Two side rails stiffen the 12 mm steel deck of a palletising cell and hold the plates that brace its lift column. Measured from the column's axis, each stands on the deck's top at x = 260 mm to either side, where the deck reaches out to 290 and runs from y = -535 to 440; an air unit limits the room inward at 205. On the rail's top, 100 mm above the deck, lie a brace with four M8 screws at y = ±25 and ±75 and a sheet hood with M8 screws at y = -430 and -190. The brace can push outward with 3 kN when the robot arm is stretched. The hall is dry, and 200 rails are needed a year.

The push comes sideways at the rail's top, which would fold an open angle. A closed section resists it with two walls. I use S235 hollow section, 60 wide, 100 high and 4 mm thick, sawn to length and welded to the deck.

If 300 mm of rail share the 3 kN, each wall sees 1,500 N x 50 mm = 75 N m on 800 mm³, or about 94 MPa. S235 yields at 235.

The 100 mm height brings the top to the level of the brace and hood. The rail is 955 mm long and stops 10 mm short of the deck at both ends, which leaves plate for the end welds.

Nobody can reach a nut inside a closed tube, so the top wall has six 11 mm holes for M8 rivet nuts. They lie on the rail's centreline, so one piece serves both sides.

The part in CadQuery (millimetres):

```python
"""Rail. A side rail; its z runs from 0 at the deck's y = 430 to 955 at y = -525, and its own y points up from the section's middle."""

import cadquery as cq

DECK_Y = (-535, 440)
BEAM = 60
BEAM_WALL = 4
RAIL_HEIGHT = 100
BRACE_BOLTS_Y = (-75, -25, 25, 75)
HOOD_BOLTS_Y = (-430, -190)
RIVET_NUT = {4: (6, 3, 10), 6: (9, 3, 12), 8: (11, 4, 13), 10: (13, 4, 15)}  # hole, wall, length as set


def make_box_tube(width, height, wall, length):
    """A length of hollow section along z, from z = 0."""
    tube = cq.Workplane("XY").rect(width, height).extrude(length).edges("|Z").fillet(1.5 * wall)
    bore = (
        cq.Workplane("XY")
        .rect(width - 2 * wall, height - 2 * wall)
        .extrude(length)
        .edges("|Z")
        .fillet(0.5 * wall)
    )
    return tube.cut(bore)


result = (
    make_box_tube(BEAM, RAIL_HEIGHT, BEAM_WALL, DECK_Y[1] - DECK_Y[0] - 20)
    .copyWorkplane(cq.Workplane("XZ", origin=(0, RAIL_HEIGHT / 2, 0)))
    .pushPoints([(0, DECK_Y[1] - 10 - y) for y in BRACE_BOLTS_Y + HOOD_BOLTS_Y])
    .circle(RIVET_NUT[8][0] / 2)
    .cutBlind(2 * BEAM_WALL)
)
```
